The elbow of a painting robot carries two drives; 300 a year. Datum: the elbow axis and the forearm's middle plane. Left is the lower arm's side.

- Elbow reducer: 138 mm flange seated 73 mm left, 113 mm spigot pointing right, twelve M6 on 126 mm. Peak 610 N m. Its grease must stay in.
- Elbow motor: face 4 mm left, 70 mm spigot, four M6 on 90 mm, body to the right.
- The lower arm turns 100 mm left.
- The roll line runs forward, 160 mm above the axis. Roll reducer: 115 mm across, seated 80 mm ahead, 90 mm spigot, twelve M4 on 102 mm. It tilts with up to 258 N m.
- Its hollow input shaft ends in a 42 × 7 mm bearing, 104 mm behind.
- Roll motor: 60 mm square, 121 mm long, reaching forward from that same plane, 64.3 mm above the roll line.
- Stop blocks on the arm sweep 83 to 101 mm from the axis, and reach in to 84 mm left.
- Cables enter from the left through an M32 gland.

Two crossing drives in one light, closed shell call for a cored casting: A356, sand-cast and parted on its middle plane.

The lower half is a barrel of 80 mm radius along the elbow axis. Its left part stays thick round the reducer, with about 8 mm of wall at the rim. Reducer and motor sit in bores on one line, with O-ring steps at their mouths and a seat for a shaft seal between them, so the grease stays round the reducer.

The upper half is a box with 7 mm walls, raised to 268 mm above the axis to cover the roll motor. Its nose takes the roll reducer. At the rear a 12 mm bulkhead carries the shaft's bearing and the motor, which passes through a 67 × 64 mm window. A 25 mm hole beside them passes leads.

A cast lug, 20 mm wide, reaches 98 mm from the axis and so meets the stop blocks over 15 mm of their height. The motor's end of the barrel is open on a face slanted by 16°, tapped for a cap.

The model, in build123d:

```python
"""Elbow housing."""

import math
from collections import namedtuple
from functools import cache
from build123d import *

ELBOW_UP = 160  # J3 to the J4 line
DRAFT = 0.02  # slope of cast walls
STOCK = 3  # on cast faces that are machined
LEAD = 0.5  # lead-in chamfer of seats and spigots
PRESS = 0.01  # interference of the bearing's outer ring in its seat, N7
GROOVE_W = 1.6
GROOVE_H = 2.65
PITCH = {3: 0.5, 4: 0.7, 5: 0.8, 6: 1, 8: 1.25, 10: 1.5, 12: 1.75, 16: 2}  # ISO 261
CLEARANCE = {3: 3.4, 4: 4.5, 5: 5.5, 6: 6.6, 8: 9, 10: 11, 12: 14, 16: 18}
SINK = {3: 6.5, 4: 8, 5: 10, 6: 11, 8: 14, 10: 17.5, 16: 28}


def top(z, x=0, y=0):
    return Plane((x, y, z), (1, 0, 0), (0, 0, 1))


def right(x, y=0, z=0):
    return Plane((x, y, z), (0, 1, 0), (1, 0, 0))


def left(x, y=0, z=0):
    return Plane((x, y, z), (0, 1, 0), (-1, 0, 0))


def front(y, x=0, z=0):
    return Plane((x, y, z), (1, 0, 0), (0, -1, 0))


def rear(y, x=0, z=0):
    return Plane((x, y, z), (-1, 0, 0), (0, 1, 0))


def radial(r, angle, x, y=0, z=0):
    """A flat at radius r on a barrel along x, turned forward from its top."""
    return Plane(Pos(x, y, z) * Rot(angle, 0, 0) * Pos(0, 0, r))


def polar(r, angle):
    return r * math.cos(math.radians(angle)), r * math.sin(math.radians(angle))


def circle(d, count, start=0):
    return [polar(d / 2, start + 360 * k / count) for k in range(count)]


def corners(x, y):
    return [(x, y), (-x, y), (-x, -y), (x, -y)]


Holes = namedtuple("Holes", "plane at d depth through pitch reamed sink sunk beyond point", defaults=(False, 0, False, 0, 0, 0, 140))
Seat = namedtuple("Seat", "plane steps fits", defaults=((0,),))  # a stepped bore: (diameter, depth) from the widest down, and which steps are fits


def tapped(plane, at, m, depth, through=False):
    return Holes(plane, at, m, depth, through, PITCH[m])


def clear(plane, at, m, depth, sunk=0):
    """Screw holes. The heads bear on the plane, at the floor of a counterbore that is sunk deep."""
    return Holes(plane, at, CLEARANCE[m], depth, True, sink=SINK[m] if sunk else 0, sunk=sunk)


def reamed(plane, at, d, depth, through=False, beyond=1):
    """beyond: how much deeper than the reamer the drill goes."""
    return Holes(plane, at, d, depth, through, reamed=True, beyond=beyond)


def grease_ports(plane, at, depth, sunk=0):
    """M10 x 1, here for a taper plug to DIN 906, which needs no flat round its mouth."""
    return Holes(plane, at, 10, depth, True, 1, sink=16 if sunk else 0, sunk=sunk)


def zero_hole(plane):
    """Each axis has two, one on each link. They lie parallel, and take a gauge with two pins, only at the axis's zero"""
    return reamed(plane, CENTRE, 4, 4, beyond=0)._replace(point=118)


def sealed(d, mouth, depth):
    """The two steps of a bore with an O-ring at its mouth."""
    return [(d + 2 * GROOVE_W, mouth + GROOVE_H), (d, mouth + depth)]


CENTRE = [(0, 0)]
Motor = namedtuple("Motor", "frame corner flange spigot lip pcd screw shaft reach key stator brake encoder plug")
MOTOR_1000 = Motor(80, 105, 8, 70, 6, 90, 6, 19, 35, 6, 82, 35, 23, 12)
MOTOR_400 = Motor(60, 82, 8, 50, 3, 70, 5, 14, 30, 5, 68, 30, 23, 12)
Reducer = namedtuple("Reducer", "od flange spigot below body above out face bore screw holes out_screw out_holes dowel face_ring")
RV_25 = Reducer(138, 18, 113, 28, 113, 25, 94, 33, 32, 6, circle(126, 12, 15), 8, circle(66, 8, 22.5), [(0, 39)], 48)
WAVE_25 = Reducer(115, 9, 90, 27.5, 90, 17, 76, 21, 36, 4, circle(102, 12), 4, circle(57, 12), [], 0)
PILOT = 6  # a cycloidal carrier enters its link this far
SEAL_25 = (30, 47, 7)
BEARING_6806 = (30, 42, 7)
Pulley = namedtuple("Pulley", "teeth bore hub key flanged")
PULLEY_40 = Pulley(40, 14, 28, 5, True)
PLAIN_50 = Pulley(50, 30, 42, 3, False)
Belt = namedtuple("Belt", "teeth centres small large")
BELT_4 = Belt(88, 64.32, PULLEY_40, PLAIN_50)
COUPLER = (10, 8.5, 26)  # a mated plug and socket; four of them part the wrist's leads from the arm's
WRIST_LEADS = (2 * COUPLER[0], 2 * COUPLER[1])
TONGUE_T = 2
TONGUE_HOLES = clear(top(TONGUE_T), [(-6.5, -15), (6.5, -15)], 4, TONGUE_T)
HUB_X, RIM_X = -100, -98  # the lower arm's faces, and the barrels' rims beside them
CARRIER_X = HUB_X - PILOT
GLAND_THREAD = 32
GLAND_BOSS = 48
ELBOW_R, ELBOW_WALL, ELBOW_BLEND = 80, 7, 14
ELBOW_NECK = [(0, 0), (74, 0), (69, 130), (0, 130)]
SLANT, SLANT_X = 16, 100  # the cap's joint
ELBOW_CAP_AT = Plane((SLANT_X, 0, 0), (0, 1, 0), (math.cos(math.radians(SLANT)), 0, -math.sin(math.radians(SLANT))))
ELBOW_CAP_SCREWS = corners(53, 48)
NOSE_Y, NOSE_R, BULKHEAD_Y, BULKHEAD_T = -98, (66, 70), 104, 12
ELBOW_BOX = [  # y, and the corners of the section with their radii
    (-72, [(0, 86), (42, 88, 12), (77, 134, 12), (65, 208, 14), (32, 234, 12), (0, 235), (-32, 234, 12), (-65, 208, 14), (-75, 134, 12), (-42, 88, 12)]),
    (-24, [(0, 86), (50, 88, 12), (90, 132, 12), (75, 217, 14), (41, 267, 10), (0, 268), (-41, 267, 10), (-73, 214, 14), (-82, 132, 12), (-47, 88, 12)]),
    (72, [(0, 86), (66, 88, 12), (116, 127, 10), (95, 234, 14), (44, 267, 10), (0, 268), (-44, 267, 10), (-88, 224, 14), (-97, 127, 12), (-58, 88, 12)]),
    (BULKHEAD_Y + STOCK, [(0, 88), (62, 90, 12), (106, 128, 10), (88, 231, 14), (44, 266, 10), (0, 267), (-44, 266, 10), (-84, 224, 14), (-92, 128, 12), (-56, 90, 12)])]
ELBOW_LUG_W, ELBOW_LUG_TOP, ELBOW_LUG_LEAN = 20, 98, Rot(-5, 0, 0)
ELBOW_PAD_AT, ELBOW_PAD = radial(ELBOW_R, 72, 0), (14, 28)
ELBOW_ZEROS = [zero_hole(radial(ELBOW_R - 1.8, 45, RIM_X + 9)), zero_hole(left(-NOSE_R[0] - 1.6, NOSE_Y + 10, ELBOW_UP))]  # J3, J4
J3_SEAT_X, J3_MOTOR_X, J3_FLOOR = CARRIER_X + RV_25.face, -4, 32
J3_SEAT = Seat(left(RIM_X), [(RV_25.od + 2, J3_SEAT_X - RIM_X), *sealed(RV_25.spigot, J3_SEAT_X - RIM_X, J3_FLOOR),
                             (SEAL_25[1], J3_SEAT_X - RIM_X + J3_FLOOR + 8), (35, J3_MOTOR_X - RIM_X - 6)], (1, 2, 3))
J3_MOTOR_SEAT = Seat(right(J3_MOTOR_X + STOCK), [(MOTOR_1000.corner + 2, STOCK), *sealed(MOTOR_1000.spigot, STOCK, 7)], (1, 2))
J3_FILLER = grease_ports(radial(ELBOW_R, -120, J3_SEAT_X + J3_FLOOR - 5.5), CENTRE, ELBOW_R - RV_25.spigot / 2 + 0.5)  # behind the reducer
J4_SEAT_Y, J4_SEAT_L = -80, 28
J4_SEAT = Seat(front(NOSE_Y, 0, ELBOW_UP), [(WAVE_25.od + 2, J4_SEAT_Y - NOSE_Y), (WAVE_25.spigot, J4_SEAT_Y - NOSE_Y + J4_SEAT_L + 1)], (1,))
TUBE_SEAT = Seat(rear(BULKHEAD_Y, 0, ELBOW_UP), [(BEARING_6806[1] - PRESS, BEARING_6806[2]), (39, BULKHEAD_T + 1)])
LEAD_HOLE_AT, LEAD_HOLE = (-42, 136), 25  # the wrist's leads pass the bulkhead here
ELBOW_GLAND = Holes(left(RIM_X, 40, 170), CENTRE, GLAND_THREAD, 22, True, 1.5)
ELBOW_CLIP_TAP = tapped(Plane((-63, 10, 244.5), (0, -1, 0), (-4, 0, 3)), CENTRE, 6, 12, True)  # holds the hoses over the elbow
REAR_SCREWS = [(-94, 130), (-80, 224), (76, 218), (83, 132)]
ELBOW_LEFT = [tapped(left(J3_SEAT_X), RV_25.holes, RV_25.screw, 14), ELBOW_GLAND]
ELBOW_RIGHT = [tapped(right(J3_MOTOR_X), circle(MOTOR_1000.pcd, 4, 45), 6, 14)]
ELBOW_FRONT = [tapped(front(J4_SEAT_Y, 0, ELBOW_UP), WAVE_25.holes, WAVE_25.screw, 9)]
ELBOW_CAP_TAPS = tapped(ELBOW_CAP_AT, ELBOW_CAP_SCREWS, 4, 10)
Slide = namedtuple("Slide", "motor outline slots")
SLIDE_60 = Slide(MOTOR_400, [(30, 46, 3), (-14, 46, 3), (-30, 32, 3)], [(18, 39), (-5, 39), (-5, -39), (18, -39)])
TENSIONER, TENSIONER_GAP, TENSIONER_Y, TENSIONER_SCREWS = (10, 26, 10), 4, 33, [(0, -8), (0, 8)]
STAGE_4 = Plane((0, BULKHEAD_Y, ELBOW_UP + BELT_4.centres), (0, 0, -1), (0, 1, 0))
J4_WINDOW = (67, 64)


def tensioner_at(slide):
    return Pos(slide.outline[0][0] + TENSIONER_GAP + TENSIONER[0] / 2, TENSIONER_Y)


def stage_taps(stage, slide):
    return [tapped(stage, slide.slots, 4, 7.1), tapped(Plane(stage.location * tensioner_at(slide)), TENSIONER_SCREWS, 4, 7.1)]


ELBOW_TIE_TAPS = tapped(rear(BULKHEAD_Y, LEAD_HOLE_AT[0], LEAD_HOLE_AT[1] - WRIST_LEADS[1] / 2), TONGUE_HOLES.at, 4, 7.1)
ELBOW_BEHIND = [*stage_taps(STAGE_4, SLIDE_60), tapped(rear(BULKHEAD_Y), REAR_SCREWS, 5, 9.3), ELBOW_TIE_TAPS, Holes(rear(BULKHEAD_Y, *LEAD_HOLE_AT), CENTRE, LEAD_HOLE, BULKHEAD_T, True)]


def outline(points, grow=0):
    """A face through corners (x, y), anticlockwise if it is to grow. A third number rounds the corner, or chamfers it if negative."""
    spots = [Vector(*p[:2]) for p in points]
    if grow:
        outward = [(b - a).normalized().cross(Vector(0, 0, 1)) for a, b in zip(spots, spots[1:] + spots[:1])]
        spots = [p + (outward[k - 1] + outward[k]) * (grow / (1 + outward[k - 1].dot(outward[k]))) for k, p in enumerate(spots)]
    with BuildSketch() as sketch:
        with BuildLine():
            Polyline(spots, close=True)
        make_face()
        for spot, point in zip(spots, points):
            if len(point) > 2:
                (fillet if point[2] > 0 else chamfer)(sketch.vertices().sort_by_distance(spot)[0], abs(point[2]))
    face = sketch.face()
    return face if face.normal_at().Z > 0 else -face


def oblong(width, height, r):
    return outline([(x, y, r) for x, y in corners(width / 2, height / 2)])


def turned(plane, profile):
    """A profile of (radius, height) revolved about the plane's normal."""
    with BuildPart() as body:
        revolve(Plane(plane.origin, plane.x_dir, -plane.y_dir) * outline(profile), Axis(plane.origin, plane.z_dir))
    return body.part


def rod(plane, d, start, end, end_d=None):
    return turned(plane, [(0, start), (d / 2, start), ((end_d or d) / 2, end), (0, end)])


def prism(plane, face, start, end):
    with BuildPart() as body:
        extrude(plane.offset(start) * face, end - start, dir=plane.z_dir)
    return body.part


def barrel(plane, r, start, end):
    """A cast barrel with draft to both sides of its parting."""
    return turned(plane, [(0, start), (r + DRAFT * start, start), (r, 0), (r - DRAFT * end, end), (0, end)])


def spots(holes):
    return [holes.plane.location * Pos(*p) for p in holes.at]


def drill_size(holes):
    """Diameter of the drill, and how deep its full width goes."""
    if holes.pitch:
        return round(holes.d - holes.pitch + 0.01, 1), holes.depth + (0 if holes.through else 1.7 * holes.pitch)
    if holes.reamed:
        return holes.d - 0.2, holes.depth + (0 if holes.through else holes.beyond)
    return holes.d, holes.depth


def lead_ins(seat):
    """Diameter and depth of the mouth of each fit that has room for a chamfer."""
    above = [(math.inf, 0), *seat.steps]
    return [(seat.steps[k][0], above[k][1]) for k in seat.fits if above[k][0] - seat.steps[k][0] > 6]


def cutters(features):
    """The metal that holes and seats take away."""
    for feature in features:
        if isinstance(feature, Seat):
            profile, mouth = [(0, 0)], 0
            for d, depth in feature.steps:
                profile += [(d / 2 + LEAD, -mouth), (d / 2, -mouth - LEAD)] if (d, mouth) in lead_ins(feature) else [(d / 2, -mouth)]
                profile, mouth = profile + [(d / 2, -depth)], depth
            yield turned(feature.plane, profile + [(0, -mouth)])
            continue
        drill, reach = drill_size(feature)
        profile = [(0, feature.sunk), (feature.sink / 2, feature.sunk), (feature.sink / 2, 0)] if feature.sink else [(0, 0.2), (feature.d / 2, 0.2)]
        profile += [(feature.d / 2, 0)] * bool(feature.sink)
        if feature.through:
            profile += [(feature.d / 2, -feature.depth - 0.2), (0, -feature.depth - 0.2)]
        else:
            profile += [(feature.d / 2, -feature.depth), (drill / 2, -feature.depth), (drill / 2, -reach), (0, -reach - drill / 2 / math.tan(math.radians(feature.point / 2)))]
        tool = turned(Plane.XY, list(dict.fromkeys(profile)))
        yield from (spot * tool for spot in spots(feature))


def as_cast(seat, beyond=4):
    """A seat's steps as its core leaves them: smaller by the stock all round, and open at the far end."""
    steps = [(d - 2 * STOCK, depth - STOCK) for (d, depth), (below, _) in zip(seat.steps, [*seat.steps[1:], (0, 0)]) if d - below > 13]
    return [*steps[:-1], (steps[-1][0], seat.steps[-1][1] + beyond)]


def cored(seat, beyond):
    profile, mouth = [(0, 10)], -10
    for d, depth in as_cast(seat, beyond):
        profile, mouth = profile + [(d / 2, -mouth), (d / 2, -depth)], depth
    return turned(seat.plane, profile + [(0, -mouth)])


def machine(*features):
    """Cuts holes and seats in the piece that is being built."""
    for feature in features:
        add(list(cutters([feature])), mode=Mode.SUBTRACT)


def face_off(plane, d, stock=2 * STOCK):
    add(rod(plane, d, 0, stock), mode=Mode.SUBTRACT)


@cache
def elbow_skin():
    drum, neck = barrel(right(0), ELBOW_R, RIM_X - STOCK, SLANT_X + 40), turned(Plane.XY, ELBOW_NECK)
    with BuildPart() as box:
        loft([front(y) * outline(section) for y, section in ELBOW_BOX], ruled=True)
        for side in (-DRAFT, DRAFT):
            split(bisect_by=Plane((0, ELBOW_BOX[0][0] + 0.1, 0), z_dir=(side, -1, 0)), keep=Keep.BOTTOM)
    with BuildPart() as skin:
        add(drum)
        add(neck)
        fillet(new_edges(drum, neck, combined=skin.part), ELBOW_BLEND)
        split(bisect_by=ELBOW_CAP_AT.offset(STOCK), keep=Keep.BOTTOM)
        add(box.part)
        loft([ELBOW_PAD_AT.offset(z) * oblong(ELBOW_PAD[0] + wider, ELBOW_PAD[1] + wider, 3) for z, wider in ((-4, 8), (2.5, 0))])
        add(rod(front(NOSE_Y, 0, ELBOW_UP), 2 * NOSE_R[1], -32, STOCK, 2 * NOSE_R[0]))
        loft([ELBOW_LUG_LEAN * (right(x, 0, ELBOW_LUG_TOP - 14) * oblong(ELBOW_LUG_W + wider, 28 + wider, 2)) for x, wider in ((RIM_X + 1, 0), (-55, 2))])  # J3 stop lug
        add(rod(ELBOW_GLAND.plane, GLAND_BOSS + 8, -22, STOCK, GLAND_BOSS))
        add(rod(ELBOW_CLIP_TAP.plane, 34, -8, 0, 18))
    return skin.part


@cache
def elbow_room():
    with BuildPart() as box:
        loft([front(y) * outline(section, -ELBOW_WALL) for y, section in ELBOW_BOX], ruled=True)
        split(bisect_by=front(J4_SEAT_Y + J4_SEAT_L), keep=Keep.BOTTOM)
        split(bisect_by=rear(BULKHEAD_Y - BULKHEAD_T), keep=Keep.BOTTOM)
    with BuildPart() as room:
        add(turned(Plane.XY, [(0, 20), (56, 20), (50, 110), (0, 110)]))
        add(rod(right(0), 2 * ELBOW_R - 8, RIM_X, J3_MOTOR_X + STOCK), mode=Mode.SUBTRACT)  # the reducer's housing
        add(rod(right(0), 2 * (ELBOW_R - ELBOW_WALL), J3_MOTOR_X + STOCK, SLANT_X + 35, 2 * (ELBOW_R - ELBOW_WALL) - 5))
        add([turned(Plane(spot), [(0, -24), (3, -24), (8, -14), (8, 6), (0, 6)]) for spot in spots(ELBOW_CAP_TAPS)], mode=Mode.SUBTRACT)
        add(box.part)
        add(cored(J3_SEAT, 12))
        add(cored(J4_SEAT, 4))
    return room.part


with BuildPart() as housing:
    add(elbow_skin())
    add(elbow_room(), mode=Mode.SUBTRACT)
    for plane in (left(RIM_X), front(NOSE_Y), rear(BULKHEAD_Y)):
        split(bisect_by=plane, keep=Keep.BOTTOM)
    face_off(ELBOW_CAP_AT, 2 * ELBOW_R + 12)
    add(prism(STAGE_4, oblong(*J4_WINDOW, 4.5), -BULKHEAD_T - 1, 1), mode=Mode.SUBTRACT)
    machine(J3_SEAT, J3_MOTOR_SEAT, J3_FILLER, J4_SEAT, TUBE_SEAT, *ELBOW_LEFT, *ELBOW_RIGHT, *ELBOW_FRONT, *ELBOW_BEHIND, ELBOW_CAP_TAPS, ELBOW_CLIP_TAP, *ELBOW_ZEROS)

result = housing.part
```
